Two of these pieces, side by side, carry one sprung road wheel of a tracked robot.

- Datum: the pivot's centre, x forward and z up, with the robot standing.
- Pivot bush: 14.05 mm outside, at (0, 0).
- Wheel axle: 14.05 mm, at (43, −71). Tie pin: 6.03 mm, at (8, −36).
- Spring pin: at (52, 27), with an M5 thread in its end.
- The spring is up to 19 mm across and runs from that pin to a fixed post at (91, −32).
- A fixed stop with a 14 mm soft sleeve stands 22 mm from the pivot, at −49°. It must end the swing 6° down and 24° up.
- Room: each piece lies between 6.3 and 10 mm from the middle plane.
- Load: up to 206 N on the wheel, shared by the two pieces.
- Quantity: 2,400 a year, working in grit.

Everything lies in one plane, so a flat 3 mm plate does the job and leaves 0.7 mm to the frame. I laser-cut it from 6061-T6. The bush, axle and tie-pin seats are cut small and reamed to 14 and 6 mm, because they must grip pressed parts. The same plate serves both sides of the arm.

The stop works in a curved slot at 22 mm radius, 15.2 mm wide, so the 14 mm sleeve runs free and meets only the ends. One slot gives both limits. About 4.5 mm of metal stays between it and the tie pin's hole.

The spring is wider than the space between the two plates, so they can't pass over its coils. The front edge is therefore hollowed between the spring pin and the axle, and spring and post have room as the wheel rises. The eyes keep 6 mm of metal round the bush and 5 mm round the axle. The axle's bearing pressure is only 103 / (14 × 3) = 2.5 MPa.

The part in build123d (millimetres):

```python
"""Swing arm, drawn flat: the pivot's centre is the origin, x is forward, y is up (the brief's z), and the thickness runs along z."""

import math
from build123d import *

CLEAR = {2.5: 2.9, 3: 3.4, 4: 4.5, 5: 5.5, 6: 6.6}  # clearance holes
ARM_T = 3
POST_D = 10
BUSH_D = 14
AXLE_SEAT = 14
TIE_D = 6
STOP_RADIUS, STOP_PLAY, BUFFER = 22, 0.6, (POST_D, 14, 19)  # a polyurethane sleeve on each stop post cushions both ends of the swing
MAIN_ARM = dict(axle=(43, -71), pin=(52, 27), anchor=(91, -32), tie=(8, -36), stop=-49, droop=6, swing=24, wire=2, outer=16, coils=21.5, stretch=8.5)
DOWN = (Align.CENTER, Align.CENTER, Align.MAX)


def polar(radius, angle, centre=(0, 0)):
    return centre[0] + radius * math.cos(math.radians(angle)), centre[1] + radius * math.sin(math.radians(angle))


def wrap(circles):
    """The face inside a band laid anticlockwise round circles (x, y, r); a negative r lies outside the band."""
    headings = []
    for a, b in zip(circles, circles[1:] + circles[:1]):
        headings.append(math.degrees(math.atan2(b[1] - a[1], b[0] - a[0]) + math.asin((a[2] - b[2]) / math.dist(a[:2], b[:2]))))
    edges = []
    for k, (x, y, r) in enumerate(circles):
        come, go, after = headings[k - 1], headings[k], circles[(k + 1) % len(circles)]
        sweep = (go - come) % 360 if r > 0 else -((come - go) % 360)
        if r:
            edges.append(Edge.make_three_point_arc(*(polar(r, come + sweep * f - 90, (x, y)) for f in (0, 0.5, 1))))
        edges.append(Edge.make_line(polar(r, go - 90, (x, y)), polar(after[2], go - 90, after)))
    return Face(Wire(edges))


def holes(points, diameter, plane=Plane.XY, depth=None):
    """Plain holes at points of a plane, down from it or right through."""
    with Locations(*[plane * Pos(*p) for p in points]):
        Cylinder(diameter / 2, depth or 2000, align=DOWN if depth else Align.CENTER, mode=Mode.SUBTRACT)


def arm_holes(arm):
    """Pivot and axle seats, the tie pin's hole, and the slot whose ends meet the stop post's buffer."""
    short = math.degrees(STOP_PLAY / STOP_RADIUS)
    ends = [arm["stop"] + arm["droop"] - short, arm["stop"], arm["stop"] - arm["swing"] + short]
    holes([(0, 0)], BUSH_D)
    holes([arm["axle"]], AXLE_SEAT)
    holes([arm["tie"]], TIE_D)
    return Edge.make_three_point_arc(*(polar(STOP_RADIUS, a) for a in ends)), BUFFER[1] + 2 * STOP_PLAY


arm = MAIN_ARM
with BuildPart() as plate:
    extrude(wrap([(0, 0, 13), (21, -24, 27), (*arm["axle"], 12), (58, -28, -26), (38, 4, -15), (*arm["pin"], 6.5), (34, -8, 45)]), ARM_T)
    path, width = arm_holes(arm)
    with BuildSketch():
        SlotArc(path, width)
    extrude(amount=ARM_T, mode=Mode.SUBTRACT)
    holes([arm["pin"]], CLEAR[5])

result = plate.part
```
